Inside a sealed underwater tube of 128 mm bore, 114 mm near the cap, one tray carries all the electronics and leads their 45 W into the cold end cap. Datum is the cap's flat inner face on the tube's axis. The cap has four M4 threads, at ±25 and ±46 mm, 5 mm above the axis. Boards are centred at these distances from the face: power board 76 mm (holes 90 × 90), computer 158 mm (58 × 49, 20 to starboard), modem 158 mm (56 × 30, underneath), control board 221 mm (84 × 54). On the tray's top, 9 mm below the axis, the camera's bracket takes two M3 screws at ±20 mm, 262 mm out; a brake resistor underneath takes two on its diagonal, 119 mm out (18.3 mm apart across the tray and 19.8 mm along it, the port one farther out). Eight motor controllers, the main heat source, are glued underneath about 66 mm out. Leads must pass at both sides and from the middle of the cap. 40 a year.

Heat decides the metal. If the 45 W starts under the controllers, it crosses 42 mm of sheet 107 × 5 mm, then about 30 mm through the two flanges, each 35.5 × 5 mm. Soft 1050 at about 220 W/m K warms by 16 + 17 = 33 K on the way. The usual bending alloy 5052, at about 138, would warm by 53 K.

The tray is laser-cut from 5 mm sheet, with two flanges bent up at 5 mm inner radius to lie flat on the cap. A 36 mm gap between them lets leads through from the middle. At 107 mm wide, the tray passes the 114 mm bore with nearly 2 mm on each side, and leaves almost 9 mm for leads in the rest of the tube.

All holes are drilled after bending, so the boards sit true to the cap. Standoffs are pressed into 4.2 mm holes. With the resistor on the tray's middle line, only 1 mm of metal would part one of the computer's standoffs from the resistor's port thread, and pressing would bulge it into that thread. So the resistor sits 6 mm to port with both its holes, which leaves 4 mm. Tumbling takes the burrs off the edges that leads pass.

CAD program (CadQuery, mm):

```python
"""Tray. x to port, y toward the cap, z up; the origin is on the tube's axis, 150 mm ahead of the cap's inner face."""

import cadquery as cq

FRAME_Y = 150  # the cap's inner face
SHEET = 5
CLEAR = {2: 2.4, 3: 3.4, 4: 4.5, 5: 5.5, 6: 6.6, 8: 9, 10: 11, 12: 13.5}
TRAY_W, TRAY_TOP, TRAY_FRONT = 107, -9, -120
TRAY_GAP, TRAY_GAP_Y = 36, 126  # wires pass here, between the two flanges that carry the heat to the cap
TAB_TOP, TAB_HOLES = 12, ((25, 5), (46, 5))
STANDOFF_D = 4.2
POWER_HOLES = (90, 90)
POWER_Y = 74
COMPUTER_SIZE, COMPUTER_HOLES, COMPUTER_AT = (85, 56), (58, 49), (-10, -8)  # Raspberry Pi format
COMPUTER_INSET = 3.5
CONTROL_HOLES = (84, 54)
CONTROL_Y = -71
MODEM_HOLES = (56, 30)
MODEM_Y = -8
RESISTOR_HOLES = (18.3, 19.8)
RESISTOR_X, RESISTOR_Y = 6, 31  # off the middle, to keep its port thread clear of a computer standoff
BRACKET_SCREW = (20, -112)


def pairs(points):
    return [(side * p[0], *p[1:]) for p in points for side in (1, -1)]


def grid(size):
    return pairs([(size[0] / 2, side * size[1] / 2) for side in (1, -1)])


COMPUTER_BOLTS = [(x + COMPUTER_INSET + (COMPUTER_HOLES[0] - COMPUTER_SIZE[0]) / 2, y) for x, y in grid(COMPUTER_HOLES)]
RESISTOR_BOLTS = [(side * RESISTOR_HOLES[0] / 2, side * RESISTOR_HOLES[1] / 2) for side in (1, -1)]
UPPER_STANDOFFS = [(x, y + middle) for holes, middle in ((POWER_HOLES, POWER_Y), (CONTROL_HOLES, CONTROL_Y)) for x, y in grid(holes)]
MODEM_STANDOFFS = [(x, y + MODEM_Y) for x, y in grid(MODEM_HOLES)]
COMPUTER_STANDOFFS = [(x + COMPUTER_AT[0], y + COMPUTER_AT[1]) for x, y in COMPUTER_BOLTS]
RESISTOR_SEATS = [(x + RESISTOR_X, RESISTOR_Y - y) for x, y in RESISTOR_BOLTS]

gap = (
    cq.Workplane("XY", origin=(0, TRAY_GAP_Y, 0))
    .box(TRAY_GAP, FRAME_Y + 1 - TRAY_GAP_Y, 2 * (SHEET - TRAY_TOP + TAB_TOP), centered=(True, False, True))
    .edges("|Z and <Y")
    .fillet(4)
)

tray = (
    cq.Workplane("YZ", origin=(-TRAY_W / 2, 0, 0))
    .moveTo(TRAY_FRONT, TRAY_TOP - SHEET)
    .lineTo(FRAME_Y - 2 * SHEET, TRAY_TOP - SHEET)
    .tangentArcPoint((FRAME_Y, TRAY_TOP + SHEET), relative=False)
    .lineTo(FRAME_Y, TAB_TOP)
    .lineTo(FRAME_Y - SHEET, TAB_TOP)
    .lineTo(FRAME_Y - SHEET, TRAY_TOP + SHEET)
    .tangentArcPoint((FRAME_Y - 2 * SHEET, TRAY_TOP), relative=False)
    .lineTo(TRAY_FRONT, TRAY_TOP)
    .close()
    .extrude(TRAY_W)
    .cut(gap)
)

tray = (
    tray.copyWorkplane(cq.Workplane("XY", origin=(0, 0, TRAY_TOP)))
    .pushPoints([*UPPER_STANDOFFS, *COMPUTER_STANDOFFS, *MODEM_STANDOFFS])
    .hole(STANDOFF_D)
    .pushPoints([*pairs([BRACKET_SCREW]), *RESISTOR_SEATS])
    .hole(3)
    .copyWorkplane(cq.Workplane("XZ", origin=(0, FRAME_Y - SHEET, 0)))
    .pushPoints(pairs(TAB_HOLES))
    .hole(CLEAR[4], SHEET)
)

result = tray
```
